Holds an obstacle radar on the front crossbar of a spraying drone's landing gear, looking forward. 2,000 a year.

Datum: the crossbar's axis, at the middle of the bar; x along the bar, y rearward, z up.

- The crossbar is a plain round tube, 18 mm outside with a 1.5 mm wall. It may not be drilled.
- The radar weighs 110 g and is 72 mm wide and 70 mm high. Its flat back stands at y = -18, with M4 threads 8 mm deep at x = ±20, z = 22 and at x = 0, z = -28.
- The radar's tilt must be adjustable on the finished machine, and must then hold against vibration and about 5 N of inertia.
- A lead passes beside the clamp at x = 33; stay within x = ±30.
- Spray, mud and stones from below.

All the shape lies in one section: a ring for the bar, an upright face for the radar and a pair of ears. That suits an extrusion in 6061, sawn to 56 mm, which keeps clear of the lead at 33 mm.

The ring has a 3.5 mm wall round the 18 mm bar. A 2 mm slit opens it at the back, and two M4 screws close it from below. The lower ear is drilled clear and the upper one tapped, so there are no nuts to lose. Slackening the two screws lets the clamp turn on the bar to set the tilt, and the bar stays undrilled.

The face is 4 mm thick and 65 mm high, enough to take in all three radar screws. It stands 1.5 mm clear of the ring and joins it by a web 8 mm high, so closing the ring hardly bends the face. The radar's screws go in from behind, above and below the ring.

The part in CadQuery (millimetres):

```python
"""Radar clamp."""

import cadquery as cq

CLEAR = {3: 3.4, 4: 4.5, 5: 5.5, 6: 6.6, 8: 9}
SLIT = 2
CROSSBAR_D = 18
RADAR_STANDOFF = 18
RADAR_CLAMP_L = 56
RADAR_SCREWS = [(-20, 22), (20, 22), (0, -28)]
SIDES = (1, -1)

RADAR_CLAMP_SCREWS = [(side * 16, 18) for side in SIDES]

# (y, z): a ring on the crossbar, and an upright face for the radar.
ring = cq.Workplane("YZ").circle(CROSSBAR_D / 2 + 3.5).extrude(RADAR_CLAMP_L / 2, both=True)
bore = cq.Workplane("YZ").circle(CROSSBAR_D / 2).extrude(RADAR_CLAMP_L / 2, both=True)
upright = (
    cq.Workplane("YZ")
    .polyline([
        (-RADAR_STANDOFF, -36),
        (4 - RADAR_STANDOFF, -36),
        (4 - RADAR_STANDOFF, -4),
        (-8, -4),
        (-8, 4),
        (4 - RADAR_STANDOFF, 4),
        (4 - RADAR_STANDOFF, 29),
        (-RADAR_STANDOFF, 29),
    ])
    .close()
    .extrude(RADAR_CLAMP_L / 2, both=True)
    .edges("|X and (not >Y)")
    .fillet(1)
)
lug = (
    cq.Workplane("YZ")
    .polyline([(8, -5), (24, -5), (24, 6), (8, 6)])
    .close()
    .extrude(RADAR_CLAMP_L / 2, both=True)
    .edges("|X and >Y")
    .fillet(1)
)
slit = cq.Workplane("XY").box(RADAR_CLAMP_L, 30, SLIT, centered=(True, False, True))

clamp = (
    ring.union(upright)
    .union(lug)
    .cut(bore)
    .cut(slit)
    .copyWorkplane(cq.Workplane("XZ", origin=(0, -RADAR_STANDOFF, 0)))
    .pushPoints(RADAR_SCREWS)
    .circle(CLEAR[4] / 2)
    .cutBlind(-4)
    .copyWorkplane(cq.Workplane("XY"))
    .pushPoints(RADAR_CLAMP_SCREWS)
    .circle(CLEAR[4] / 2)
    .cutBlind(-8)
    .copyWorkplane(cq.Workplane("XY"))
    .pushPoints(RADAR_CLAMP_SCREWS)
    .circle(2)
    .cutBlind(8)
)

result = clamp
```
